The control cabinet of a welding machine needs its underside closed, and three cables enter there. Dimensions are from the middle of the rear edge: x across, y toward the door.

- The cabinet's shell of 1.52 mm steel sheet stands on it, 914 mm wide and 254 mm deep outside, closed at the back and sides. At the front it folds 22 mm inward from each side.
- At the front it forms the lower edge of the door opening. A 2.66 mm thick sealing rim stands on that edge, between 17 and 19.7 mm above the underside.
- M32 cable gland at (180, 170) and M16 gland at (40, 170).
- Mains inlet at (−360, 170): body 50 mm in diameter, a 75 mm square flange with a gasket against the underside, four M5 screws on a 60 mm square. Its plug is pushed in from below by hand.
- Dust and spatter must stay out.
- 60 cabinets a year.

A folded sheet closes the bottom and makes the door's sill in one piece. I use 1.52 mm DC01, the shell's own thickness, which welds to it evenly and bends cleanly. Laser cutting makes the outline and every hole in one pass.

The sheet matches the shell at 914 by 254 mm. Its front edge folds up to a lip 22 mm high, which reaches past the sealing rim's 19.7 mm and backs it fully. The lip also stiffens the long front edge. It stops 22.5 mm short of each side, with small reliefs at the bend's ends that the seam weld closes.

Holes of 32.5 and 16.5 mm take the glands. The inlet gets a 55 mm opening round its 50 mm body and four 5.5 mm screw holes. With these entries underneath, falling spatter can't land on them.

The part in OpenSCAD (millimetres):

```openscad
// Cabinet floor.

$fn = 96;
eps = 0.01;

SHEET = 1.52;
CABINET_D = 254;
CABINET_W = 914;
CABINET_LIP = 22;
SHEET_BEND_R = 2;
GLAND_HOLE = 32.5;
SMALL_GLAND_HOLE = 16.5;
FLOOR_X = 170;
PENDANT_GLAND_Y = -180;
INLET_Y = 360;
PEDAL_GLAND_Y = -40;
INLET_HOLE = 55;
INLET_PITCH = 60;

function corners(centre, size) =
    [for (i = [-1, 1], j = [-1, 1]) [centre[0] + i * size[0] / 2, centre[1] + j * size[1] / 2]];

INLET_SCREWS = corners([0, 0], [INLET_PITCH, INLET_PITCH]);
CLEARANCE_5 = 5.5;

function arc(centre, r, from, to, steps = 24) =
    [for (i = [0:steps]) let (a = from + (to - from) * i / steps) centre + r * [cos(a), sin(a)]];

// Section of the folded front edge: x from the cabinet's back, y up.
module bent_section(start) {
    outer = SHEET + SHEET_BEND_R;
    centre = [CABINET_D - outer, outer];
    polygon(concat(
        [[start, 0]],
        arc(centre, outer, -90, 0),
        [[CABINET_D, CABINET_LIP], [CABINET_D - SHEET, CABINET_LIP]],
        arc(centre, SHEET_BEND_R, 0, -90),
        [[start, SHEET]]
    ));
}

// Top or floor: x across the cabinet, y from its back, the lip toward +z.
module cabinet_end(holes) {
    lip = CABINET_W / 2 - CABINET_LIP - 0.5;
    corner = SHEET + SHEET_BEND_R;
    difference() {
        union() {
            translate([-lip, 0, 0])
                rotate([90, 0, 90])
                    linear_extrude(2 * lip)
                        bent_section(CABINET_D - 12);
            linear_extrude(SHEET)
                difference() {
                    offset(r = corner) offset(delta = -corner)
                        translate([-CABINET_W / 2, 0])
                            square([CABINET_W, CABINET_D]);
                    // bend reliefs; the seam's weld closes them
                    translate([-lip - 2, CABINET_D - 6])
                        square([2 * lip + 4, 12]);
                }
        }
        for (hole = holes)
            translate([hole[0][0], hole[0][1], -eps])
                cylinder(d = hole[1], h = SHEET + 2 * eps);
    }
}

inlet = concat(
    [[[-INLET_Y, FLOOR_X], INLET_HOLE]],
    [for (p = INLET_SCREWS) [[p[0] - INLET_Y, p[1] + FLOOR_X], CLEARANCE_5]]
);

cabinet_end(concat(
    [[[-PENDANT_GLAND_Y, FLOOR_X], GLAND_HOLE], [[-PEDAL_GLAND_Y, FLOOR_X], SMALL_GLAND_HOLE]],
    inlet
));
```
